- An open idler gear on the outside of a toy rover, in a chain that drives an axle. Children see it and touch it.
- Datum: its axis; z = 0 is 0.3 outside the chassis wall (mm).
- Pin: 4.6 diameter up to z 4.0, then a head 5.8 across up to z 5.5.
- Neighbours, on opposite sides, all module 1, 20 degrees, backlash 0.2: 40 teeth at centres 32 and 24 teeth at centres 24.
- Both have teeth at z 1.1 to 5.7 and a back flange at z 0 to 1.1, 1.8 and 1.1 beyond the pitch circle. They must be kept from wandering outward.
- Load: 20 N at each mesh, 40 rpm, greased.
- Needed: 100,000 a year, two per rover.

The centres fix 24 teeth of module 1. Acetal runs on a plain pin with little grease, and moulding makes teeth, flange and hub in one shot.

The teeth stand from z 1.7 to 6.3, clear of the neighbours' back flanges by 0.6 mm, and overlap their teeth by 4 mm. 20 N then gives about 20 / (4 × 1 × 0.34) = 15 MPa. A 1.2 mm flange on the outer side, 26.2 mm across, covers the neighbours' teeth with a 0.6 mm gap and keeps them in line.

The bore is 4.85 mm for a free fit and 3.8 mm long. Beyond it a 6.1 mm recess sinks the pin's head, which keeps the gear on with 0.2 mm to spare.

A four-cornered web joins hub and rim and leaves four windows. It is hollow from behind, with walls of 1.1 to 1.5 mm, so no thick lump sinks or pulls the teeth out of round.

The model, in build123d:

```python
"""Flanged gear."""

from math import acos, atan2, cos, degrees, pi, radians, sin, tan
from build123d import *

THIN = 1.5
RIB = 1.1
DRAFT, SLIM = 1, 0.6  # degrees: walls; bosses, ribs and bores
PLAY = 0.25  # in moulded running fits
MODULE = 1
SMALL_TEETH = 24
BACKLASH = 0.2
TEETH_TOP, FLANGE_FOOT, FLANGE_TOP, BACK_FLANGE_T = 5.7, 6.3, 7.5, 1.1
SMALL_RIM_R = 9
PIN_D, PIN_HEAD_D, PIN_SEAT = 4.6, 5.8, 3.8


def polar(r, angle, about=(0, 0)):
    return about[0] + r * cos(radians(angle)), about[1] + r * sin(radians(angle))


def lean(height, draft=DRAFT):
    return abs(height) * tan(radians(draft))


def contour(points, inset=0.0):
    """The closed line through (x, y) or (x, y, corner radius), moved inward by inset."""
    spots = [Vector(p[0], p[1]) for p in points]
    sense = 1 if sum(a.cross(b).Z for a, b in zip(spots, spots[1:] + spots[:1])) > 0 else -1
    corners = []
    for point, before, spot, after in zip(points, spots[-1:] + spots, spots, spots[1:] + spots[:1]):
        a, b = (spot - before).normalized(), (after - spot).normalized()
        turn = atan2(a.cross(b).Z, a.dot(b))
        tip = spot + Vector(-a.Y - b.Y, a.X + b.X) * (sense * inset / (1 + a.dot(b)))
        if len(point) > 2 and point[2]:
            r = max(point[2] - inset * sense * (1 if turn > 0 else -1), 0.2)
            leg = r * tan(abs(turn) / 2)
            corners.append((tip - a * leg, tip + (b - a).normalized() * (r / cos(turn / 2) - r), tip + b * leg))
        else:
            corners.append((tip,))
    edges = []
    for corner, following in zip(corners, corners[1:] + corners[:1]):
        if len(corner) == 3:
            edges.append(Edge.make_three_point_arc(*corner))
        edges.append(Edge.make_line(corner[-1], following[0]))
    return Wire(edges)


def stack(outline, *levels):
    """A solid through (z, inset) levels of an outline: its drafts and chamfers. The outline is points, or a function of the inset."""
    return Solid.make_loft([Pos(0, 0, z) * (outline(inset) if callable(outline) else contour(outline, inset)) for z, inset in levels], ruled=True)


def drafted(outline, z0, z1, draft=DRAFT):
    """A pad or pocket that has the outline at z0 and narrows toward z1."""
    return stack(outline, (z0, 0), (z1, lean(z1 - z0, draft)))


def turned(points, arc=360, start=0):
    """A section (r, z) revolved about z."""
    return Solid.revolve(Face(Rot(0, 0, start) * Rot(90, 0, 0) * contour(points)), arc, Axis.Z)


def post(d, z0, z1, at=(0, 0), draft=SLIM):
    """A round boss or hole that is d across at z0 and narrows toward z1."""
    return Pos(*at) * turned([(0, z0), (d / 2, z0), (d / 2 - lean(z1 - z0, draft), z1), (0, z1)])


def boss(d, z0, z1, at=(0, 0)):
    """A round boss that is d across at its tip z1 and widens toward its root z0."""
    return post(d + 2 * lean(z1 - z0, SLIM), z0, z1, at)


def involute(module, teeth, shift=0.0, backlash=BACKLASH):
    """The outline of a 20 degree spur gear with a tooth on +x, as a function of the inset."""
    pressure, pitch_r = radians(20), module * teeth / 2
    base = pitch_r * cos(pressure)

    def outline(inset):
        tip, root = pitch_r + module * (1 + shift) - inset, pitch_r - module * (1.25 - shift) - inset

        def half(r):
            roll = acos(min(base / r, 1))
            on_pitch = (pi / 2 + 2 * shift * tan(pressure) - backlash / 2 / module) / teeth
            return degrees(on_pitch + tan(pressure) - pressure - tan(roll) + roll - inset / r)

        radial = base > root + 0.2 * module
        low = base if radial else root
        flank, edges = (low, (low + tip) / 2, tip), []
        for k in range(teeth):
            at, pitch = 360 * k / teeth, 360 / teeth
            rise, fall = [polar(r, at - half(r)) for r in flank], [polar(r, at + half(r)) for r in reversed(flank)]
            feet = [polar(root, at + a) for a in (-half(low), half(low), pitch / 2, pitch - half(low))]
            edges += [Edge.make_line(feet[0], rise[0])] if radial else []
            edges += [Edge.make_three_point_arc(*rise), Edge.make_line(rise[-1], fall[0]), Edge.make_three_point_arc(*fall)]
            edges += [Edge.make_line(fall[-1], feet[1])] if radial else []
            edges.append(Edge.make_three_point_arc(*feet[1:]))
        return Wire(edges)

    return outline


def gear_blank(z0, z1, *gear):
    return Solid.extrude(Face(Pos(0, 0, z0) * involute(*gear)(0)), (0, 0, z1 - z0))


def pin_bore(top):
    """An idler's bore, with the recess for the pin's head."""
    r, head = (PIN_D + PLAY) / 2, PIN_HEAD_D / 2 + 0.15
    return turned([(0, 0), (r + 0.3, 0), (r, 0.3), (r, PIN_SEAT), (head, PIN_SEAT), (head, top), (0, top)])


def flange(r):
    return turned([(0, FLANGE_FOOT), (r, FLANGE_FOOT), (r, FLANGE_TOP - 0.3), (r - 0.3, FLANGE_TOP), (0, FLANGE_TOP)])


SMALL_FLANGE_R = MODULE * SMALL_TEETH / 2 + 1.1
IDLER_BACK = BACK_FLANGE_T + FLANGE_FOOT - TEETH_TOP

back, web = IDLER_BACK, FLANGE_TOP - 0.8
diamond = [polar(r, 45 * k) + corner for k, (r, corner) in enumerate([(SMALL_RIM_R + 0.7, ()), (7.4, (40,))] * 4)]
with BuildPart() as gear:
    add([gear_blank(back, FLANGE_FOOT, MODULE, SMALL_TEETH), flange(SMALL_FLANGE_R)])
    add(boss(2 * SMALL_RIM_R, FLANGE_TOP, back), mode=Mode.SUBTRACT)
    add(drafted(diamond, back, web, SLIM))
    add(stack(diamond, (back, RIB), (web - THIN, RIB + 0.05)), mode=Mode.SUBTRACT)  # cored from behind
    add(boss(8.2, web - 1, 0))
    add(pin_bore(web), mode=Mode.SUBTRACT)

result = gear.part
```
